- Drives one propeller shaft of a small quadcopter from its motor's pinion.
- Datum: shaft axis, z = 0 at the lower face of the shaft's lower bearing, z up.
- Pinion: nylon, 11 teeth, module 0.3, 20 degrees, profile shift +0.35, teeth thinned by 0.04 mm; axis 11.85 mm away, face from z -0.5 to -4.0.
- Shaft: 2 mm steel, lower end at z -5.1, knurled over its last 4.5 mm.
- Bearing: inner ring 2.9 mm across, outer ring from 2.96 mm. The shaft needs 0.4 mm of end float.
- Room: radius 10.8 mm, down to z -7.
- Loads: 1.8 mN m at the pinion, 0.78 N of lift pulling the gear up against the bearing, 6,300 rpm.
- Damp air, no regreasing. 400,000 a year.

Centre distance and pinion settle the tooth count: 2 x 11.85 / 0.3 - 11 = 68. The profile shift is -0.35, which cancels the pinion's, and the teeth are thinned by 0.04 mm to give 0.08 mm of backlash.

Acetal runs well against nylon and hardly swells in damp, so the backlash stays. It is injection moulded with all teeth in one half of the tool.

The face is 2.5 mm wide and lies wholly inside the pinion's. Tooth force is 1.8 / 1.65 = 1.1 N, and with a form factor of 0.25 the root sees about 6 MPa. The web can therefore be thin: 0.9 mm, with five 3.8 mm holes.

The hub is 4.7 mm long with a 1.92 mm bore, pressed on flush with the shaft's end. Its nose tapers to 2.9 mm, so lift reaches the inner ring alone and the hub never rubs on the outer one.

The part in CadQuery (millimetres):

```python
"""Main gear. Pressed on flush with the shaft's end. The lower face of the lower bearing, z = 0 in the brief, is at z = -4.4 here"""

import math
import cadquery as cq

RIB = 0.9
DRAFT = 0.75
MODULE = 0.3
GEAR_TEETH = 68
SHIFT = 0.35
BACKLASH = 0.08
DEDENDUM = 1.4
PLATE_LOW = -4.4
GEAR_LOW, GEAR_W, GEAR_RIM, GEAR_HUB = -8, 2.5, 16.8, 4.2
SHAFT_D = 2
SHAFT_LOW = -9.5
KNURL_FIT = 0.08
END_FLOAT = 0.4
INNER_RING = 2.9


def tan(degrees):
    return math.tan(math.radians(degrees))


def polar(radius, degrees):
    return radius * math.cos(math.radians(degrees)), radius * math.sin(math.radians(degrees))


def post(d, tip, root, draft=DRAFT):
    """A drafted round, d across at the height tip and widening toward the height root."""
    high = abs(root - tip)
    cone = cq.Solid.makeCone(d / 2, d / 2 + high * tan(draft), high, cq.Vector(0, 0, tip), cq.Vector(0, 0, root - tip))
    return cq.Workplane(obj=cone)


def teeth(count, shift):
    """An involute outline of 20 degrees, with a tooth on +x."""
    pitch = MODULE * count / 2
    base, tip, root = pitch * math.cos(math.radians(20)), pitch + MODULE * (1 + shift), pitch - MODULE * (DEDENDUM - shift)
    involute = lambda r: math.degrees(math.tan(math.acos(base / r)) - math.acos(base / r))
    thick = MODULE * (math.pi / 2 + 2 * shift * tan(20)) - BACKLASH / 2
    half = lambda r: math.degrees(thick / 2 / pitch) + involute(pitch) - involute(r)
    mid, step = (root + tip) / 2, 360 / count
    outline = cq.Workplane("XY", origin=(0, 0, GEAR_LOW)).moveTo(*polar(root, half(root) - step))
    for k in range(count):
        outline = (
            outline.lineTo(*polar(root, k * step - half(root)))
            .threePointArc(polar(mid, k * step - half(mid)), polar(tip, k * step - half(tip)))
            .lineTo(*polar(tip, k * step + half(tip)))
            .threePointArc(polar(mid, k * step + half(mid)), polar(root, k * step + half(root)))
        )
    return outline.close()


middle, nose = GEAR_LOW + GEAR_W / 2, PLATE_LOW - END_FLOAT

holes = (
    cq.Workplane("XY", origin=(0, 0, GEAR_LOW))
    .polarArray(5.6, 0, 360, 5)
    .circle(3.8 / 2)
    .extrude(PLATE_LOW - GEAR_LOW)
)
bore = cq.Workplane("XY", origin=(0, 0, SHAFT_LOW)).circle((SHAFT_D - KNURL_FIT) / 2).extrude(nose - SHAFT_LOW)

gear = (
    teeth(GEAR_TEETH, -SHIFT)
    .extrude(GEAR_W)
    .cut(post(GEAR_RIM, middle + RIB / 2, GEAR_LOW + GEAR_W, 3))
    .cut(post(GEAR_RIM, middle - RIB / 2, GEAR_LOW, 3))
    .union(post(GEAR_HUB, SHAFT_LOW, middle))
    .union(post(GEAR_HUB, nose - 0.4, middle))
    .union(post(INNER_RING, nose, nose - 0.4, 55))  # in flight it bears on the inner ring alone
    .cut(holes)
    .cut(bore)
    .cut(post(SHAFT_D - KNURL_FIT, nose - 0.25, nose, 30))
)

result = gear
```
